Each wheel of a field robot hangs on two parallel suspension links, and one design must serve in all eight places; that makes 80 a year. A link joins two forks, each 58 mm wide inside, by 12 mm pivot screws 212 mm apart. It turns on pressed-in bushes, 14 mm outside, with flanges 20 mm across and 1 mm thick. In the upper places a push rod acts 50 mm from one pivot: its eye is 12 mm wide, on an 8 mm pin with a 50 mm shoulder, and it pushes with up to 2.3 kN at about 52 degrees to the link. When the tyre slides sideways, each link is also twisted about its length by 350 N m. Mud and rain reach it.

Twist governs here, not the push, so the link is a solid bar 50 mm wide and 24 mm high, milled from 6061-T6. Both eyes are reamed in one set-up, which keeps the pivots parallel.

The eyes are 55.2 mm long. With two 1 mm flanges that leaves 0.8 mm of play in the fork, and the bushes stand as far apart as they can against the twist. Fillets of 12 mm lead the bar into the 36 mm eyes.

The push rod enters a slot 12.4 mm wide and 48 mm long. It splits the bar into two cheeks 18.8 mm wide, 31.2 mm apart, which carry the twist as a couple of 350 / 0.0312 = 11.2 kN. Over half the slot that bends each cheek by 270 N m, or about 150 MPa at the slot's ends, below the alloy's 240.

Three 22 mm windows beyond the slot save weight.

CAD program (build123d, mm):

```python
"""Link."""

from build123d import *

FORK_GAP = 58
PIN_D = 8
END_PLAY = 0.8
LINK_L = 212
LINK_EYE = 36
LINK_H = 24
LINK_W = 50
LINK_ROD_AT = 50
LINK_WINDOWS, LINK_WINDOW_D = (104, 138, 172), 22
CLEVIS_W = 12.4
Z = Vector(0, 0, 1)
BASE = (Align.CENTER, Align.CENTER, Align.MIN)


def drill(d, depth, way, points):
    with Locations(*[Plane(p, z_dir=way).location for p in points]):
        Cylinder(d / 2, depth, align=BASE, mode=Mode.SUBTRACT)


def block(size, centre, mode=Mode.ADD):
    with Locations(centre):
        Box(*size, mode=mode)


eyes = [(0, 0), (LINK_L, 0)]
with BuildPart() as link:
    block((LINK_L, LINK_H, LINK_W), (LINK_L / 2, 0, 0))
    with Locations(*eyes):
        Cylinder(LINK_EYE / 2, LINK_W)
    fillet([e for e in link.edges().filter_by(Axis.Z) if abs(abs(e.center().Y) - LINK_H / 2) < 0.01], 12)
    with Locations(*eyes):
        Cylinder(14, FORK_GAP - END_PLAY - 2)
        Cylinder(7, FORK_GAP, mode=Mode.SUBTRACT)
    drill(PIN_D, LINK_W, Z, [(LINK_ROD_AT, 0, -LINK_W / 2)])
    with BuildSketch(Plane.XZ):
        with Locations((LINK_ROD_AT + 4, 0)):
            SlotOverall(48, CLEVIS_W)
        with Locations(*[(x, 0) for x in LINK_WINDOWS]):
            Circle(LINK_WINDOW_D / 2)
    extrude(amount=LINK_EYE, both=True, mode=Mode.SUBTRACT)

result = link.part
```
